- Holds a spring-pin locking knob on the seat tube of an exercise bike. The knob's pin carries the seat post, and its threaded body is screwed in to press the post tight.
- The seat tube has a round front edge of 20.6 mm radius, with a 17 mm hole through it.
- The post's front face lies 6.35 mm inside the tube's outermost edge. Measure from that face.
- The knob's body has an M16 x 1.5 thread, 24.5 mm long from its tip to a 22 mm flange. The tip must reach the post before the flange lands.
- The pin is pushed along the tube with 1,427 N at the post's wall (a 1,500 N rider on a post that leans 18°).
- The tube is steel, with a 2 mm wall; indoors; 20,000 a year.

The tube's thin wall cannot hold an M16 thread, so this boss supplies it. Its top stands 22.5 mm from the post's face. The knob's body is 24.5 mm long, so its tip presses on the post while the flange is still 2 mm clear. About 16 mm of thread remains above the tube's edge.

The boss is S355 round bar, 22.2 mm across, which matches the knob's flange and leaves 3.1 mm of wall outside the thread. The pin's load acts about 7.4 mm below the weld: 1,427 x 7.4 / 788 mm³ = 13 MPa, so the wall is ample.

The foot is coped with a 41.5 mm cutter to sit astride the tube's round edge, which centres it and gives the weld an even seam. The thread is tapped after welding, so that heat cannot distort it, and is masked when the frame is powder coated.

The model, in CadQuery:

```python
"""Oval boss."""

import cadquery as cq

WALL = 2
WIDE_TUBE = (82.55, 41.275, WALL, 41.275 / 2)
POST_TUBE = (69.85, 28.575, WALL, 28.575 / 2)
SIDE_Y = WIDE_TUBE[1] / 2
WIDE_EDGE = WIDE_TUBE[0] / 2 - SIDE_Y
COPE = 41.5
BOSS_D = 22.225
BOSS_TOP = 22.5
BOSS_TAP = 16
POST_APEX = POST_TUBE[0] / 2

OVAL_BOSS_LOW = 3
BOSS_COPE = (
    cq.Workplane("YZ", origin=(-20, 0, WIDE_EDGE - POST_APEX))
    .circle(COPE / 2)
    .extrude(40)
)

result = (
    cq.Workplane("XY", origin=(0, 0, OVAL_BOSS_LOW))
    .circle(BOSS_D / 2)
    .circle(BOSS_TAP / 2)
    .extrude(BOSS_TOP - OVAL_BOSS_LOW)
    .cut(BOSS_COPE)
)
```
